Please design the hinge seat for a folding table's end leg, 40,000 a year.

It is fixed to the side of a steel cross rail, 15 mm wide and 30 mm deep, under the table top. Take the rail's side and its panel-side face as datums. The hinge axis runs parallel to the rail, 40 mm from its side and 24 mm below the panel-side face. Nothing may stand above that face, because the panel lies 1 mm over it.

The leg is a 40 mm square tube with a plastic cap, 44 mm wide over the cap. Its capped end reaches 14 mm past the axis. One side is 15 mm from the axis and the other 29 mm. It swings about 84 degrees, its near corner passing under the panel, on an 8 mm bolt.

A player leaning on the corner of the table puts up to 610 N on one hinge. The table stays outside.

A U-shaped seat holds the bolt on both sides of the leg. It is 50 mm wide in 2 mm DC01 steel, which leaves 46 mm inside, or 1 mm each side of the cap. Its back lies flush with the rail's panel-side face.

The leg's near corner sweeps a radius of about 20.5 mm. The inside of the back is 22 mm from the axis, so it clears.

The seat is 50 mm long and is welded to the rail by one end, so the holes are 10 mm from the free end. The sides are 34 mm deep, which leaves 10 mm below the axis too. The free lower corners have an 8 mm radius.

The bolt presses on 2 x 2 x 8 = 32 mm², so 610 N gives 19 MPa. At this volume a progressive die pierces, trims and folds it, with bends of 2 mm inside radius. The 8.4 mm holes leave room for powder coat.

The part in OpenSCAD (millimetres):

```openscad
// Leg bracket. Its free end is at z = 0 and the rail's side at z = 50.
//
// The rail's panel-side face is y = 0, with the panel toward +y.
// LEG_RAIL_AT and HINGE_AT are measured from the table's net edge.

$fn = 96;

LEG_RAIL_AT = 1188;
HINGE_AT = 1148;
HINGE_DEPTH = 24;
BRACKET_W = 50;
BRACKET_DEPTH = 34;
BRACKET_LENGTH = 50;
BRACKET_T = 2;
BRACKET_R = 8;
BRACKET_HOLE = 8.4;
BRACKET_HOLE_Z = BRACKET_LENGTH - LEG_RAIL_AT + HINGE_AT;

eps = 0.01;

module channel(w, depth, length, t) {
    linear_extrude(length)
        difference() {
            hull() {
                for (side = [-1, 1])
                    translate([side * (w / 2 - 2 * t), -2 * t])
                        circle(r = 2 * t);
                translate([-w / 2, -depth])
                    square([w, depth - 2 * t]);
            }
            // inside
            translate([0, -t - depth])
                offset(r = t)
                    offset(delta = -t)
                        square([w - 2 * t, 2 * depth], center = true);
        }
}

module hole() {
    translate([0, -HINGE_DEPTH, BRACKET_HOLE_Z])
        rotate([0, 90, 0])
            cylinder(d = BRACKET_HOLE, h = 2 * BRACKET_W, center = true);
}

// Rounds the free corners of both legs.
module corner_cutter() {
    translate([0, -BRACKET_DEPTH, 0])
        rotate([90, 0, 90])
            linear_extrude(BRACKET_W + 2, center = true)
                difference() {
                    translate([-eps, -eps])
                        square(BRACKET_R + eps);
                    translate([BRACKET_R, BRACKET_R])
                        circle(r = BRACKET_R);
                }
}

module bracket() {
    difference() {
        channel(BRACKET_W, BRACKET_DEPTH, BRACKET_LENGTH, BRACKET_T);
        corner_cutter();
        hole();
    }
}

bracket();
```
